- Joins the last gear of a wheel drive to the wheel of a robot vacuum cleaner.
- Datum: the gear case's motor face, with distances along the axis. The wheel is on the minus side.
- Wheel hub, plastic: 5 mm bore from -18.2 to -8.3. The tyre's middle is at -10.5.
- Main bush, sintered: 6 mm bore, from -8 to 2.
- Gear, plastic: 6 mm bore, from 2.3 to 12.5.
- End bush, sintered: 3 mm bore, from 12.8 to 16.8, backed by a lid with a 3.6 mm hole.
- Torque is 0.14 N m running and 0.75 N m in a jam, at 85 rpm. The wheel may carry 33 N.
- Hub and gear must neither slip nor come off, and the gear goes on before the axle enters the case.
- Hair and dust at the wheel end.
- 100,000 a year.

Two plastic pieces must grip a shaft that also runs in two bushes. A stepped steel pin, 35 mm long, does all of it. It is turned from free-cutting bar in one chucking, so the seats run true to each other, and then oiled.

The diameters follow the order of assembly. The gear goes on from the 2.97 mm end onto a 6.05 mm seat. The other end passes through the bush, where the journal is 5.96 mm, and the hub is pressed onto 5.05 mm until it meets the shoulder at -8.3.

Both seats are knurled, because a smooth press fit in plastic relaxes. In a jam the hub's seat carries 750 / 2.5 = 300 N round its surface, or 300 / (π x 5 x 9.7) = 2 MPa. The steel itself sees 16 x 750 / (π x 5³) = 31 MPa. Chamfers of 0.3 mm lead the ends in.

The part in OpenSCAD (millimetres):

```openscad
// Axle.

$fn = 96;

axle_steps = [[5.05, -18, -8.3], [5.96, -8.3, 2.5], [6.05, 2.5, 12.5], [2.97, 12.5, 17]];  // d, from, to
axle_chamfer = 0.3;

// (radius, z) from the wheel's end to the lid's. The seats of hub and gear are knurled, which raises them 0.15 a side more.
module axle_profile() {
    p = [for (s = axle_steps, z = [s[1], s[2]]) [s[0] / 2, z]];
    c = axle_chamfer;
    polygon([
        [0, p[0][1]],
        p[0] - [c, 0], p[0] + [0, c],
        p[1], p[2], p[3], p[4],
        p[5] - [0, c], p[5] - [c, 0],
        p[6],
        p[7] - [0, c], p[7] - [c, 0],
        [0, p[7][1]]
    ]);
}

module axle() {
    rotate_extrude() axle_profile();
}

axle();
```
